A racing quadcopter's body closes with this piece, which also carries the electronics. Datum: rotors' centre at ground level, nose −y, left +x, mm.

- Lower half: meets at z 34.5; M3 screws at (±40.5, −7), (27, 57) and the arms; 5.6 mm spigots, 1.5 high, at the first pair.
- Arms: 22 x 11 oval tubes at z 34.5; screws at (±31.1, −84.4), 25° off the cross axis, and (±40.5, 10.1), 79°.
- Battery below: top at z 39.5, or 41.5 with the tallest pack, which squeezes the 8 mm foam above it to half.
- Circuit board: underside z 47.8; M3 countersunk screws from below at (±15.25, ±15.25), (0, −94), (−4, 50).
- Cover posts: foot z 46.8, at (0, −110) and (±40.5, −7).
- Motor plugs, 11.5 x 5.2, rise at (29.7, −25), (29.7, −50), (−29.7, −37.5), (−29.7, −62.5).
- Camera's plug, a three-pole JST-SH, rises at (−13.5, −94.5).
- Buzzer: two pins under the board, 7.6 apart along y, centred on (17.8, 4.5).
- SMA antenna, upright at (0, 82), socket's shoulder z 53.
- Battery socket: flange at (−29, 69.6), tapping screw z 44.75.
- Rear arms bring 0.77 N m bending.
- 2,000 a year.

The roof has to hold a board above and leave a battery free below, so the board's fixings stay within a thin section. I mould it in PA6-GF30 with a 1.5 mm roof and 3° of draft from the split.

Six low bosses lift the board 1 mm off the roof. Their countersinks open into the ceiling and sink the screw heads 0.1 mm, clear of the pack. A cross rib at y −54 supports the board between its screws.

Windows in the roof let cooling air through and pass the camera's plug. Four more, 9 x 13 mm, pass the motor plugs through the side pods.

The antenna would load a flat roof edge badly, so it stands on a hollow hood with 1.8 mm side walls, tied to the roof by two cross ribs. Half sockets with 2.6 mm walls close over the arms. The sprue enters in the middle of the roof, and a 6.5 mm hole takes its mark away.

The part in build123d (millimetres):

```python
"""Upper chassis."""

import math
from functools import cache
from build123d import *

ROTOR_X = ROTOR_Y = 99
ARM_Z = 34.5  # arm axes, tilt axes and the split of the chassis
TILT_AHEAD = 4  # tilt axis ahead of the rotor axis
BARREL_X = 81  # outer face of the sleeves
WALL = 2
DRAFT = 3  # on faces where the mould shuts
CORE_DRAFT = 1.5
M3_CLEAR = 3.4
TUBE_W = 22
TUBE_H = 11
FRONT = dict(y=-ROTOR_Y, knee=10, heading=155, tip=7, pin=13.5, mouth=20, socket=35, bolt=44, root=57, leg=270, lane=5.2)
REAR = dict(y=ROTOR_Y, knee=24, heading=259, tip=1.5, pin=8, mouth=14, socket=73, bolt=86.5, root=96.5, leg=349, lane=-5.6)
ROOF_Z = 46.8
SHELL = 1.5
CEILING_Z = ROOF_Z - SHELL
TUNNEL_X, NOSE_X = 24, 19.3
BROW_Y = -116.5
TAIL_Y = 70
WAIST_Y = (-66, -55)  # the tunnel widens between these
SPONSON = [(8, -92), (36, -76), (37.5, -50), (40, -24), (52, -8), (51, 4), (30, 20), (8, 20)]
SPONSON_H = 6.5
GUSSET_X, GUSSETS_Y = 33, (-75, -1, 18)  # lead the arms' bending into belly and roof
ROOT_WALL = 2.6  # round the tubes in the chassis' sockets
BOSS_D = 8
SPIGOT_D, SPIGOT_H = 5.6, 1.5  # locate the shells on each other at the rear posts
TAIL_BOLT, TAIL_PILLAR_H = (27, 57), 10  # on the left; on the right the battery socket's flange ties the shells
TAIL_SEAT = 5.5  # where head and nut bear, each side of the split
PILOT = 1.8
NOSE_BOLT_Z = 45
HOOD_X, HOOD_Y, HOOD_Z, HOOD_WALL = 8, (56, 89), 55, 1.8  # carries the antenna
HOOD_RIBS, HOOD_RIB_Z = (57.7, 68.4), 51  # across the roof, under the hood's root
ANTENNA_Y = 82
SMA_HOLE = 6.5
XT60_H = 8.2
FLANGE_PITCH = 20.5
SOCKET_X, HOUSING_Y, HOUSING_H, LUG_H = -29, 60, 8, 12.5
SOCKET_Y = TAIL_Y - HOUSING_H * math.tan(math.radians(DRAFT))
POSTS = [(0, -110), (40.5, -7), (-40.5, -7)]
BOARD_Z = 47.8
BOARD_REST = -54  # a rib on the roof carries the board under the speed controllers
STACK_PITCH = 30.5
STACK_HOLES = [(sx * STACK_PITCH / 2, sy * STACK_PITCH / 2) for sx in (1, -1) for sy in (1, -1)]
END_HOLES = [(0, -94), (-4, 50)]
HEAD_SUNK = 0.1  # the board's screws lie sunk in the ceiling, clear of the pack
ESC_SIZE = (23, 12, 5)
ESC_X = -4
ESC_Y = -25
ESC_PITCH = 12.5
ESC_ROWS = [(ESC_Y - n * ESC_PITCH, (-1) ** n) for n in (3, 2, 0, 1)]  # for the front left, front right, rear left and rear right motor: y, and the side of the motor's plug
MR30_SOCKET = 4
MR30_PLUG = 13
PHASE_BEND = 5.2
PLUG_X = ESC_X + ESC_SIZE[0] / 2 + MR30_SOCKET + MR30_PLUG
PLUG_WINDOW = (9, 13)  # a motor's plug passes the sponson's roof here
CAMERA_PLUG = (-13.5, -82)
BUZZER_AT, BUZZER_PITCH = (17.8, 4.5), 7.6
CAMERA_WINDOW = (CAMERA_PLUG[0], -94.5, 5.4, 10)  # x, y, width, length
ROOF_WINDOWS = [CAMERA_WINDOW, (0, -82.5, 24, 10), (0, -64.5, 24, 13), (0, -45.5, 26, 10), (0, 9, 20, 12), (0, 28, 34, 14), (0, 41.5, 34, 7)]
ROOF_HOLE = (0, -4)  # at the sprue
OVER = Rotation(180, 0, 0)


def tan(degrees):
    return math.tan(math.radians(degrees))


def polar(length, degrees):
    return Vector(length, 0, 0).rotate(Axis.Z, degrees)


def both_sides(half):
    """A closed outline from its left half."""
    return half + [(-x, y) for x, y in reversed(half) if x]


def on_arm(arm, station, across=0, up=0, side=1):
    """A point of an arm, by its station and its offsets from the tube's axis."""
    p = Vector(BARREL_X - arm["knee"], arm["y"] - TILT_AHEAD, ARM_Z + up) + polar(station, arm["heading"]) + polar(across, arm["heading"] + 90)
    return Vector(side * p.X, p.Y, p.Z)


def sided(angle, side):
    return angle if side > 0 else 180 - angle


def drafted(outline, z0, z1, taper=DRAFT, radius=0):
    """A prism that narrows from its outline at z0 to z1."""
    with BuildPart() as prism:
        with BuildSketch(Plane.XY.offset(z0)) as plan:
            Polygon(*outline, align=None)
            if radius:
                fillet(plan.vertices(), radius)
        face = plan.sketch.face()
        rising = face if face.normal_at().Z * (z1 - z0) > 0 else -face
        add(Solid.extrude_taper(rising, (0, 0, z1 - z0), taper))
    return prism.part


def rectangle(x0, x1, y0, y1):
    return [(x0, y0), (x1, y0), (x1, y1), (x0, y1)]


def cone(at, d, z0, z1, taper=CORE_DRAFT):
    """A boss or core pin of diameter d at z0 that narrows toward z1."""
    return Solid.make_cone(d / 2, d / 2 - abs(z1 - z0) * tan(taper), abs(z1 - z0), Plane((*at, z0), z_dir=(0, 0, z1 - z0)))


def tunnel_plan(inset, front, rear):
    nose, wide = NOSE_X - inset, TUNNEL_X - inset
    return both_sides([(nose, front), (nose, WAIST_Y[0] + inset / 4), (wide, WAIST_Y[1] + inset / 4), (wide, rear)])


def socket(arm, side, way, grow, start, end):
    """The tube's shape grown by grow, between two stations, with ends that lean for the shell that lies toward way."""
    along = polar(1, sided(arm["heading"], side))
    with BuildPart() as stub:
        with BuildSketch(Plane(on_arm(arm, start - 1, side=side), x_dir=Vector(0, 0, 1).cross(along), z_dir=along)):
            SlotOverall(TUBE_W + 2 * grow, TUBE_H + 2 * grow)
        extrude(amount=end - start + 2)
        for station, toward in ((start, 1), (end, -1)):
            split(bisect_by=Plane(on_arm(arm, station, side=side), z_dir=along * toward - Vector(0, 0, way * tan(DRAFT))))
    return stub.part


def sponson(side, way, inset):
    with BuildSketch() as plan:
        Polygon(*[(side * x, y) for x, y in SPONSON], align=None)
        if inset:
            offset(amount=-inset, kind=Kind.INTERSECTION)
    outline = [(v.X, v.Y) for v in (e @ 0 for e in plan.sketch.face().outer_wire().order_edges())]
    return drafted(outline, ARM_Z, ARM_Z + way * (SPONSON_H - inset), DRAFT, 5 - inset)


def cross_rib(y, thickness, foot, crest):
    """A rib across the chassis that tapers from its foot to its crest, each given by half width and height."""
    thin = thickness - 2 * abs(crest[1] - foot[1]) * tan(0.6)
    with BuildPart() as rib:
        for (half, z), t in ((foot, thickness), (crest, thin)):
            with BuildSketch(Plane.XY.offset(z)), Locations((0, y)):
                Rectangle(2 * half, t)
        loft(ruled=True)
    return rib.part


def root_bolts():
    return [tuple(on_arm(arm, arm["bolt"], side=side))[:2] for arm in (FRONT, REAR) for side in (1, -1)]


def housing(way):
    """One shell's half of the battery socket's housing, with the lug for a screw of its flange."""
    half = XT60_H / 2 + 0.5
    with BuildPart() as block:
        add(drafted(rectangle(SOCKET_X - half - SHELL, 1 - TUNNEL_X, HOUSING_Y, TAIL_Y), ARM_Z, ARM_Z + way * (HOUSING_H + SHELL)))
        add(drafted(rectangle(SOCKET_X - 3, 0.4 - TUNNEL_X, HOUSING_Y + 2, SOCKET_Y - 0.02), ARM_Z + way * (HOUSING_H + 0.2), ARM_Z + way * LUG_H, 0.6))
    return block.part


def flange_pilot(way):
    """For a screw of the battery socket."""
    return Solid.make_cylinder(PILOT / 2, TAIL_Y - HOUSING_Y, Plane((SOCKET_X, TAIL_Y, ARM_Z + way * FLANGE_PITCH / 2), z_dir=(0, -1, 0)))


def shell_skin(way, front, height):
    """What both shells' outsides share: tunnel, sponsons, arm sockets and gussets."""
    with BuildPart() as skin:
        add(drafted(tunnel_plan(0, front, TAIL_Y), ARM_Z, height))
        fillet([e for e in skin.edges().group_by(Axis.Z)[0 if way < 0 else -1] if abs(e.center().X) > 1], 2.5)
        for side in (1, -1):
            add(sponson(side, way, 0))
            for arm in (FRONT, REAR):
                add(socket(arm, side, way, ROOT_WALL, arm["socket"], arm["root"] + WALL + 0.5))
        for y in GUSSETS_Y:
            add(cross_rib(y, SHELL, (GUSSET_X, ARM_Z + way * (SPONSON_H - 0.5)), ((NOSE_X if y < WAIST_Y[0] else TUNNEL_X) - 3.5, height - way * 0.6)))
        split(bisect_by=Plane.XY.offset(ARM_Z), keep=Keep.TOP if way > 0 else Keep.BOTTOM)
    return skin.part


def shell_room(way, height):
    """The hollow that both shells share, open at nose and tail, and the battery socket's room."""
    with BuildPart() as room:
        add(drafted(tunnel_plan(SHELL, BROW_Y - 5, HOOD_Y[1] + 5), ARM_Z, height))
        fillet([e for e in room.edges().group_by(Axis.Z)[0 if way < 0 else -1] if abs(e.center().X) > 1], 1)
        for side in (1, -1):
            add(sponson(side, way, SHELL))
            for arm in (FRONT, REAR):
                add(socket(arm, side, way, 0, arm["socket"] - 3, arm["root"] + 0.5))
        half = XT60_H / 2 + 0.5
        add(drafted(rectangle(SOCKET_X - half, SOCKET_X + half, HOUSING_Y - 2, TAIL_Y + 2), ARM_Z, ARM_Z + way * HOUSING_H))
    return room.part


def shell_screwing(way):
    """Posts' pillars inside the sponsons, and the bolt holes."""
    pillars = [cone(at, BOSS_D + 0.2, ARM_Z + way * (SPONSON_H - 1), ARM_Z) for at in POSTS[1:]]
    holes = [cone(at, M3_CLEAR + 0.25, ARM_Z - way * 2, ARM_Z + way * 13, 0.55) for at in [*root_bolts(), TAIL_BOLT, *POSTS[1:]]]
    return pillars, holes


@cache
def upper_skin():
    with BuildPart() as skin:
        add(shell_skin(1, BROW_Y, ROOF_Z))
        add(drafted(rectangle(-HOOD_X, HOOD_X, *HOOD_Y), ARM_Z, HOOD_Z, DRAFT, 3))
        lane = HOOD_X - HOOD_WALL - 1  # open way for the antenna's lead
        add(drafted(rectangle(-lane, lane, HOOD_Y[0] - 0.8, TAIL_Y + 2), HOOD_Z, ROOF_Z, DRAFT), mode=Mode.SUBTRACT)
        for y in HOOD_RIBS:
            add(cross_rib(y, 2.2, (TUNNEL_X - 1.5, ROOF_Z - 1), (15, HOOD_RIB_Z)))
        add(cross_rib(BOARD_REST, 2, (16, ROOF_Z - 0.5), (14, BOARD_Z)))
        for at in STACK_HOLES + END_HOLES:
            add(cone(at, BOSS_D + 1, ROOF_Z - 1, BOARD_Z, 10))
        for at in POSTS[1:]:
            add(cone(at, BOSS_D + 0.6, ARM_Z + SPONSON_H - 1, ROOF_Z))
        add(cone(TAIL_BOLT, BOSS_D + 0.4, ARM_Z, ARM_Z + TAIL_PILLAR_H, 0.6))
        add(cone(TAIL_BOLT, 6.1, ARM_Z + TAIL_PILLAR_H + 0.5, ARM_Z + TAIL_SEAT, 0.6), mode=Mode.SUBTRACT)
        add(housing(1))
    return skin.part


@cache
def upper_moulding():
    pillars, holes = shell_screwing(1)
    with BuildPart() as shell:
        add(upper_skin())
        add(shell_room(1, CEILING_Z), mode=Mode.SUBTRACT)
        add(drafted(rectangle(-HOOD_X + HOOD_WALL, HOOD_X - HOOD_WALL, TAIL_Y - 0.5, HOOD_Y[1] - HOOD_WALL), ARM_Z, HOOD_Z - WALL, DRAFT), mode=Mode.SUBTRACT)
        add([*pillars, cone(POSTS[0], 12, ROOF_Z - 1, NOSE_BOLT_Z)])
        add(holes + [cone(at, SPIGOT_D + 0.25, ARM_Z, ARM_Z + SPIGOT_H + 0.3) for at in POSTS[1:]], mode=Mode.SUBTRACT)
        with BuildSketch(Plane.XY.offset(CEILING_Z - 0.5)):  # ways for the camera's plug, the buzzer's pins and cooling air
            for x, y, width, length in ROOF_WINDOWS:
                with Locations((x, y)):
                    RectangleRounded(width, length, 2)
            with Locations(BUZZER_AT):
                SlotCenterToCenter(BUZZER_PITCH, 3.5, 90)
            with Locations(POSTS[0]):
                Circle(M3_CLEAR / 2)
        extrude(amount=SHELL + 1, mode=Mode.SUBTRACT)
        with BuildSketch(Plane.XY.offset(ARM_Z + SPONSON_H - SHELL - 0.5)):
            with Locations(*[(way * (PLUG_X + PHASE_BEND), row) for row, way in ESC_ROWS]):
                RectangleRounded(*PLUG_WINDOW, 2)
        extrude(amount=SHELL + 1, mode=Mode.SUBTRACT)
        with Locations(*[Pos(x, y, CEILING_Z) * OVER for x, y in STACK_HOLES + END_HOLES]):
            CounterSinkHole(M3_CLEAR / 2, 3.36 + HEAD_SUNK, BOARD_Z - CEILING_Z, 90)
    return shell.part


with BuildPart() as shell:
    add(upper_moulding())
    with Locations((0, ANTENNA_Y, HOOD_Z), (*ROOF_HOLE, ROOF_Z)):  # the second takes the sprue away
        Hole(SMA_HOLE / 2, WALL + 1)
    add(flange_pilot(1), mode=Mode.SUBTRACT)

result = shell.part
```
